A cleaning robot charges through two contacts in its rear wall. Both are the same piece, so we need 100,000 a year.

Take the middle of the screw boss's underside as datum. The boss is 6 mm across with a pilot for a 2.2 mm screw. The wall's outer surface lies 21.1 mm outward at that level. It is curved to a radius of 171.5 mm and leans outward by 3.3 degrees on its way down. The wall has a window 20.8 mm wide that runs from the boss's level to 6.7 mm below it.

A sprung pin in the dock meets the contact 3.5 mm below the datum. Allow for 3 N, and for the robot standing 8 mm off to either side. The contact carries 1 A at 24 V, and its lead is soldered on inside the boss. It is docked against daily and gets damp from mopping.

Two flat areas are needed, one under the boss and one facing the dock, so a strip with a single bend is enough. It is stamped from 0.38 mm brass, which conducts, bends and solders well. Nickel plating protects the face from damp and rubbing.

The strip is 20 mm wide. That leaves 0.4 mm a side in the window and still catches a pin 8 mm off centre. The face hangs 6.5 mm down and stands 21.5 mm from the screw, which puts it 0.4 mm proud of the wall at the top. The wall leans out below, yet the face is still just proud at its lower edge.

The pin pushes 3.3 mm below the tab's middle plane: 3 x 3.3 = 10 N mm on a section modulus of 0.48 mm³, or 21 MPa. The tab runs 4 mm past the centre of its 2.5 mm screw hole to give the lead a place.

CAD program (CadQuery, mm):

```python
"""Charge contact. A tab under its boss, bent down into the face that meets the dock"""

import cadquery as cq

SCREWS = {2.2: (4.2, 1.8, 1.75, 2.5), 2.9: (5.5, 2.4, 2.3, 3.3), 2: (4, 1.6, 2, 2.3), 2.5: (5, 2.1, 2.5, 2.8)}  # size: head, its height, pilot, clearance
CONTACT_SIZE = (20, 6.5)
CONTACT_T = 0.38
CONTACT_REACH = 21.5


(w, h), t, reach = CONTACT_SIZE, CONTACT_T, CONTACT_REACH
contact = (
    cq.Workplane("YZ")
    .polyline([(-4, -t), (reach - t, -t), (reach - t, -h), (reach, -h), (reach, 0), (-4, 0)])
    .close()
    .extrude(w / 2, both=True)
    .edges(cq.selectors.NearestToPointSelector((0, reach - t, -t)))
    .fillet(0.5)
    .edges(cq.selectors.NearestToPointSelector((0, reach, 0)))
    .fillet(0.5 + t)
    .cut(cq.Workplane("XY").circle(SCREWS[2.2][3] / 2).extrude(-t))
)

result = contact
```
